Roof steel is never level, so this part fills the gap between an aluminium crane runway and each hanger above it, nominally 4 mm, and must be exchangeable for a thicker or thinner one without taking the runway down. The runway's top is 100 mm wide with a 14 mm slot along its centreline; the hanger's flat is 110 mm along the runway and 72 mm across, and two M12 bolts, 64 mm apart on the centreline, clamp the joint with about 20 kN each. Each hanger bears up to about 3 kN in a dry hall, and 240 are needed a year.

To change it under a hanging runway, the fitter should only slacken the bolts. So the two bolt slots are open to one side, and the plate slides in across the runway.

- **Slots:** 13.5 mm wide and 64 mm apart. They end round the centreline, so the bolts stop the plate in the right place.
- **Width:** 60 mm, within the hanger's 72 mm flat and clear of its bends. It bears 23 mm on each side of the runway's slot.
- **Length:** 100 mm, which leaves metal outside both bolts.
- **Pressure:** 40 kN on some 4,000 mm² is 10 MPa, harmless to the runway.

Aluminium 6061 matches the runway, so it needs no coating to keep the two from corroding each other. It is laser-cut, and other thicknesses use the same outline.

CAD program (FreeCAD, mm):

```python
"""Hanger packer."""

import FreeCAD as App
import Part
from FreeCAD import Vector

CLEAR = {4: 4.5, 5: 5.5, 6: 6.6, 8: 9, 10: 11, 12: 13.5}
SIDES = (-1, 1)
TROLLEY_BOLTS = 64
PACKER = (100, 60, 4)


def slot(x, y, length, width, depth):
    """A slot along y about (x, y), with its overall length, from z = 0 up."""
    r = width / 2
    low = y - length / 2 + r
    high = y + length / 2 - r
    a, b = Vector(x - r, high, 0), Vector(x - r, low, 0)
    c, d = Vector(x + r, low, 0), Vector(x + r, high, 0)
    wire = Part.Wire([
        Part.LineSegment(a, b).toShape(),
        Part.Arc(b, Vector(x, low - r, 0), c).toShape(),
        Part.LineSegment(c, d).toShape(),
        Part.Arc(d, Vector(x, high + r, 0), a).toShape(),
    ])
    return Part.Face(wire).extrude(Vector(0, 0, depth))


def slab(length, width, thick, corner=3):
    """A plate about the origin with rounded corners."""
    plate = Part.makeBox(length, width, thick, Vector(-length / 2, -width / 2, 0))
    uprights = [e for e in plate.Edges if e.BoundBox.ZLength > thick / 2]
    return plate.makeFillet(corner, uprights)


def make_hanger_packer():
    """Its slots are open, so that it can be changed with the bolts only slackened."""
    packer = slab(*PACKER)
    for s in SIDES:
        packer = packer.cut(slot(s * TROLLEY_BOLTS / 2, PACKER[1] / 2, PACKER[1] + CLEAR[12],
                                 CLEAR[12], PACKER[2]))
    return packer.removeSplitter()


result = make_hanger_packer()
Part.show(result)
```
